An M12 hexagon bolt, 18 mm across flats and tightened to 25 N m, screws into the end of a robot's elbow shaft and must clamp a row of bearing inner rings along it. The shaft is 25 mm in diameter and ends 0.5 mm inside the last ring, so the part under the bolt's head has to bridge from bolt to ring. That last ring is 32 mm across at one end of the shaft and 30.3 mm at the other, with a seal just outside it that must not be touched. One part should serve both ends, 300 a year, in a dry hall with wiping down.

The bolt pulls with about 25/(0.2 × 0.012) = 10,400 N. The head presses near the middle and the ring supports only outside 25 mm, so the washer bends like a plate. At 3 mm thick soft stainless would yield and dish, so it is turned from stainless 420 and hardened, which also needs no coating.

The face towards the bearing is 28.5 mm in diameter. It rests on the ring from 25 mm outwards and stays inside the smaller ring's 30.3 mm, clear of either seal. From there the edge flares to 30 mm over the first 0.75 mm.

The hole is 12.5 mm for the M12 bolt, and the outer edge under the head has a 0.5 mm chamfer. The hole's own edge under the head has a larger one, 0.7 mm, which opens it to 13.9 mm. The fillet under an M12 head may be up to 13.7 mm across, 1.2 mm more than the hole, so on a sharp edge the head could ride on the hardened steel instead of lying flat.

The part in build123d (millimetres):

```python
"""End washer."""

from build123d import *

LEAD = 0.5  # chamfer of the outer edge under the bolt's head
HOLE_LEAD = 0.7  # chamfer of the hole's edge there, which clears the fillet under the head
RING_D = 28.5
WASHER_D, WASHER_T = 30, 3
CLEAR = {5: 5.5, 6: 6.6, 8: 9, 12: 12.5}


def outline(corners, plane=Plane.XY):
    """A polygon through corners (x, y) or (x, y, radius)."""
    points = [c[:2] for c in corners]
    turning = sum(a[0] * b[1] - b[0] * a[1] for a, b in zip(points, points[1:] + points[:1]))
    with BuildSketch(plane) as sketch:
        Polygon(*(points if turning > 0 else points[::-1]), align=None)
        for x, y, radius in (c for c in corners if len(c) == 3):
            fillet(sketch.vertices().sort_by_distance((x, y, 0))[0], radius)
    return sketch.sketch


def section(points):
    """The half section (radius, z) of a round piece."""
    return outline(points, Plane.XZ)


END_WASHER = [(CLEAR[12] / 2, 0), (RING_D / 2, 0), (WASHER_D / 2, 0.75), (WASHER_D / 2, WASHER_T - LEAD), (WASHER_D / 2 - LEAD, WASHER_T),
              (CLEAR[12] / 2 + HOLE_LEAD, WASHER_T), (CLEAR[12] / 2, WASHER_T - HOLE_LEAD)]

with BuildPart() as washer:
    revolve(section(END_WASHER), Axis.Z)

result = washer.part
```
